- Joins a robot's swinging arm to its drive. Datum: where the arm's centreline crosses the drive axis; the arm points along 0°.
- Drive output 70 mm behind: 63 mm round, 7 mm proud of its housing, with twelve places at 30° steps from 15° on a 50 mm circle. The first holds a 6 mm dowel, the others take M6 x 25 screws of class 12.9 with hardened 11 mm washers.
- A fixed ring of 84 mm bore surrounds the rear, starting 45 mm behind.
- Arm: carbon tube, 45 mm outside, starting 37 mm out; rivets of 3.2 mm, four round the tube, at 20 and 40 mm from its end.
- Cap in front, at 35 mm: 62.8 mm spigot, two M4 x 100 screws 18 mm either side of the axis.
- With the arm level, a 6 mm gauge pin comes up from below, 60 mm behind. The part may go on either side of the robot.
- Peak torque 257 N m, reversing. 240 a year.

Torque enters through a flat face and leaves through a tube at right angles, so the hub is a barrel with a socket, milled from a 6061-T6 block and anodised.

The barrel is 82 mm across, which leaves 1 mm to the ring all round. A 63 mm bore from the front gives access to the screws and ends in a 14 mm floor. Eleven M6 at 12 kN clamp that floor and hold 11 × 12,000 × 0.1 × 0.025 = 330 N m by friction. The dowel therefore only clocks the hub, and sits in a slot.

The socket is 55 mm outside and 45.2 mm inside, which leaves 0.1 mm of glue all round, and it grips 53 mm of tube. A 6 mm fillet blends it into the barrel.

For the gauge pin there are two slots, 6.04 mm wide and 7 mm deep, one on each side, so one hub serves left and right. Each is 2 mm longer along the axis, where the stack's tolerances add up.

CAD program (FreeCAD, mm):

```python
"""Shoulder hub. Origin where the arm meets the shoulder axis; the arm runs along x."""

import math
import FreeCAD as App
import Part
from FreeCAD import Vector

CLEARANCE = {3: 3.4, 4: 4.5, 5: 5.5, 6: 6.6, 8: 9, 12: 13.5}
LEAD = 0.5  # lead-in chamfer
SLIP = 0.04  # the gauge pin's play in its slot
BOND = 0.2  # glue gap, on the diameter
JIG_GAP = 0.5  # under the end of a bonded tube, so that the bonding jig sets its place
RIVET_HOLE = 3.3
MASTER_D, MASTER_Y, MASTER_DEPTH = 6, 60, 7
MASTER_SLOT = (2, MASTER_D + SLIP)  # extra length, which takes up 1 each way of what plate, ring, reducer and hub add up along the axis; width
PLATE_Y = 80  # from the arm's centreline back to the front face of the plate that carries the drive
PLATE_T = 20
DOWEL_SLOT = 2  # extra length of a slot that only stops turning
GEAR_FACE = 30
OUTPUT_D, OUTPUT_PCD, OUTPUT_DOWEL = 63, 50, 6
OUTPUT_ANGLES = [15 + 30 * k for k in range(12)]  # the first takes the dowel
HUB_D, HUB_FRONT, HUB_BLEND = 82, 35, 6
HUB_SEAT = PLATE_Y + PLATE_T - GEAR_FACE  # the reducer's output face
HUB_SKIRT, HUB_FLOOR, HUB_ROOM = 4, 14, 63
HUB_REACH, HUB_TUBE = 90, 37  # mouth of its socket, and where the tube ends
HUB_DOWEL_DEPTH = 10  # blind, so that the dowel is captive
SOCKET_D = 55
CAP_SCREW_X = 18
TUBE_D = 45
TUBE_RIVETS = (20, 40)  # from each end of the tube
RIVET_ANGLES = (0, 90, 180, 270)
SIDES = {"left": -1, "right": 1}
X, Y, Z = Vector(1, 0, 0), Vector(0, 1, 0), Vector(0, 0, 1)
PROUD = 1  # how far a cutter stands out of a round face


def polar(radius, angles):
    return [Vector(radius * math.cos(math.radians(a)), radius * math.sin(math.radians(a)), 0) for a in angles]


def bore(diameter, depth, mouth, into):
    """A flat-bottomed hole from its mouth into the part."""
    return Part.makeCylinder(diameter / 2, depth, mouth, into)


def seat(diameter, depth, mouth, into, lead_in=LEAD):
    """A bore with a lead-in."""
    return [
        bore(diameter, depth, mouth, into),
        Part.makeCone(diameter / 2 + lead_in, diameter / 2, lead_in, mouth, into),
    ]


def slot(length, width, z=0):
    """Outline of a slot along x; the length is between the centres of its ends."""
    a, r = length / 2, width / 2
    return Part.Wire([
        Part.LineSegment(Vector(-a, -r, z), Vector(a, -r, z)).toShape(),
        Part.Arc(Vector(a, -r, z), Vector(a + r, 0, z), Vector(a, r, z)).toShape(),
        Part.LineSegment(Vector(a, r, z), Vector(-a, r, z)).toShape(),
        Part.Arc(Vector(-a, r, z), Vector(-a - r, 0, z), Vector(-a, -r, z)).toShape(),
    ])


def rivet_holes(diameter, stations, angles):
    # Drilled in each piece here; the maker lines them up for bonding, and runs the drill through all layers again once the glue has cured
    holes = []
    for s in stations:
        for a in angles:
            out = Vector(0, -math.sin(math.radians(a)), math.cos(math.radians(a)))
            holes.append(Part.makeCylinder(RIVET_HOLE / 2, diameter / 2, X * s + out * RIVET_HOLE, out))
    return holes


HUB_DOWEL, *HUB_BOLTS = polar(OUTPUT_PCD / 2, OUTPUT_ANGLES)
CAP_SCREWS = polar(CAP_SCREW_X, (0, 180))
HUB_MASTERS = [
    App.Placement(Vector(0, s * HUB_D / 2, -MASTER_Y), App.Rotation(X, -90 * s) * App.Rotation(Z, 90))
    for s in SIDES.values()
]  # one for each side that the hub may go on

rear = -HUB_SEAT - HUB_SKIRT
face = Vector(0, 0, -HUB_SEAT)

# The seam of the round body is turned away from the socket
hub = Part.makeCylinder(HUB_D / 2, HUB_FRONT - rear, Vector(0, 0, rear)).rotated(Vector(0, 0, 0), Z, 180)
hub = hub.fuse(Part.makeCylinder(SOCKET_D / 2, HUB_REACH, Vector(0, 0, 0), X))
hub = hub.makeFillet(HUB_BLEND, [e for e in hub.Edges if isinstance(e.Curve, Part.BSplineCurve)])

hub = hub.cut(seat(HUB_ROOM, HUB_FRONT + HUB_SEAT - HUB_FLOOR, Vector(0, 0, HUB_FRONT), -Z))
hub = hub.cut(seat(OUTPUT_D, HUB_SKIRT, Vector(0, 0, rear), Z))
hub = hub.cut([bore(CLEARANCE[6], HUB_FLOOR, p + face, Z) for p in HUB_BOLTS])

dowel = Part.Face(slot(DOWEL_SLOT, OUTPUT_DOWEL)).extrude(Z * HUB_DOWEL_DEPTH)
dowel.Placement = App.Placement(HUB_DOWEL + face, App.Rotation(Z, OUTPUT_ANGLES[0]))
hub = hub.cut(dowel)

hub = hub.cut([bore(4, HUB_FLOOR, p + face, Z) for p in CAP_SCREWS])  # M4

# the slots, and their lead-ins
length, width = MASTER_SLOT
master = Part.Face(slot(length, width, -MASTER_DEPTH)).extrude(Z * (MASTER_DEPTH + PROUD))
lead_in = Part.makeLoft([slot(length, width, -LEAD), slot(length, width + 2 * (LEAD + PROUD), PROUD)], True, True)
for cutter in (master, lead_in):
    for place in HUB_MASTERS:
        hub = hub.cut(cutter.transformed(place.toMatrix()))

hub = hub.cut(seat(TUBE_D + BOND, HUB_REACH - HUB_TUBE + JIG_GAP, Vector(HUB_REACH, 0, 0), -X))
hub = hub.cut(rivet_holes(SOCKET_D, [HUB_TUBE + s for s in TUBE_RIVETS], RIVET_ANGLES))

result = hub.removeSplitter()
Part.show(result)
```
